The upper deck of a quadcopter frame carries the battery and closes the electronics bay. Dimensions are in mm from the frame's middle, y aft.

- It rests on M3 standoffs at (±31.5, −111), (±27, ±49) and (±19.5, 120).
- A 20 N battery is strapped on two strips that cover 60.3 x 85 mm round the middle. In flight it can press with three times its weight. Board screws end 8 mm below the deck.
- Two camera plates, 2.5 mm thick at x = ±10.9, each push an 8 mm tab up at y = −109. This deck must trap them.
- The 19 mm wide camera between them tilts upward at the nose.
- The battery's lead goes down behind the battery.
- An aerial with a 10 mm neck and two M2 screws 17 mm apart sits at y = 104.5.
- Needed: 2,000 a year.

The battery decides the thickness. Between the middle standoffs the deck spans 98 mm. Taken as a beam 60.6 mm wide and 2 mm thick, of phenolic laminate, it sags 0.8 mm under 20 N and about 2.3 mm at three times that. The board screws are 8 mm away, so 2 mm is enough. The plate stays solid from y = −64 to 55, and the windows lie outside that stretch.

The rear window is about 18 mm wide and passes the battery lead. At the nose, a round notch of 11 mm radius gives the tilting camera room.

The plate is routed from sheet. The two tab slots measure 2.8 x 8.3 mm and have relieved corners, so that the square tabs enter. The aerial's two screw holes are short slots that run fore and aft, which let it turn by a few degrees. Its neck passes through a 10.4 mm hole: one of 10 mm, the same as the neck, would leave no play to enter or turn. The wider hole still leaves 2.2 mm of laminate between it and each slot.

The model, in build123d:

```python
"""Top plate."""

from build123d import *

TOP_T = 2
CHEEK_T = 2.5
M3_HOLE = 3.2
M2_HOLE = 2.2
FRONT_POST, MID_POST, REAR_POST = (31.5, -111), (27, 49), (19.5, 120)
CAMERA_W, CAMERA_PLAY = 19, 0.3  # micro camera with M2 side screws
CHEEK_X = (CAMERA_W + CAMERA_PLAY + CHEEK_T) / 2
TAB_L = 8
TAB_PLAY = 0.3
RELIEF_R = 0.9  # room for the cutter in the corners of tabs and slots
TOP_TAB_Y = -109
NOSE_Y, NOSE_NOTCH_R, NOSE_TIP_R = -123, 11, 1
TOP = [(10.5, NOSE_Y, 0), (32.5, NOSE_Y, 8), (36.8, -105.5, 5), (30.3, -99, 3), (30.3, -56.5, 3), (32.5, -52.5, 4), (32.5, -46.5, 4), (30.3, -42.5, 3),
       (30.3, 42.5, 3), (32.3, 46.5, 4), (32.3, 55, 5), (26.8, 70, 8), (24.8, 125, 5), (14, 125, 4.5), (13, 114.5, 2.5), (0, 112.5, 35)]
TOP_NOSE_WINDOW = [(0, -102.7, 1.5), (4.8, -97, 2), (4.8, -68, 2), (0, -64, 3)]
TOP_TAIL_WINDOW = [(0, 55.3, 1.5), (9, 64, 3), (6.8, 86.5, 3), (0, 92, 3)]
AERIAL_Y, AERIAL_D, AERIAL_SLOTS, AERIAL_SLOT_L = 104.5, 10.4, 17, 4.5  # the aerial's neck is 10


def outline(corners, plane=Plane.XY):
    """A face through corners (x, y) or (x, y, radius)."""
    with BuildSketch(plane) as sketch:
        Polygon(*[c[:2] for c in corners], align=None)
        for x, y, *radius in corners:
            if radius and radius[0]:
                fillet(sketch.vertices().sort_by_distance((x, y, 0))[0], radius[0])
    return sketch.sketch


def both_halves(half):
    """The corners of a right half, closed by their mirror image."""
    return half + [(-x, *rest) for x, *rest in reversed(half) if x]


def tab_slots(stations):
    """Slots for the cheeks' tabs, with the corners relieved to the sides."""
    wide, long = CHEEK_T + TAB_PLAY, TAB_L + TAB_PLAY
    with BuildSketch() as sketch:
        with Locations(*[p for y in stations for p in pair((CHEEK_X, y))]):
            Rectangle(wide, long)
            with GridLocations(0, long - 2 * RELIEF_R, 1, 2):
                SlotCenterToCenter(wide, 2 * RELIEF_R)
    return sketch.sketch


def pair(point):
    x, y = point
    return [(x, y), (-x, y)]


def four(point):
    x, y = point
    return pair((x, y)) + pair((x, -y))


END_POSTS = pair(FRONT_POST) + pair(REAR_POST)
POSTS = four(MID_POST) + END_POSTS

with BuildPart() as plate:
    extrude(outline(both_halves(TOP)), TOP_T, dir=(0, 0, 1))
    with Locations((0, NOSE_Y)):
        Hole(NOSE_NOTCH_R)
    fillet(plate.edges().filter_by(Axis.Z).sort_by_distance((0, NOSE_Y, 0))[:2], NOSE_TIP_R)
    for window in (TOP_NOSE_WINDOW, TOP_TAIL_WINDOW):
        extrude(outline(both_halves(window)), TOP_T, dir=(0, 0, 1), mode=Mode.SUBTRACT)
    extrude(tab_slots([TOP_TAB_Y]), TOP_T, mode=Mode.SUBTRACT)
    with Locations((0, AERIAL_Y)):
        Hole(AERIAL_D / 2)
    with BuildSketch():
        with Locations(*pair((AERIAL_SLOTS / 2, AERIAL_Y))):
            SlotOverall(AERIAL_SLOT_L, M2_HOLE, rotation=90)
    extrude(amount=TOP_T, mode=Mode.SUBTRACT)
    with Locations(*POSTS):
        Hole(M3_HOLE / 2)

result = plate.part
```
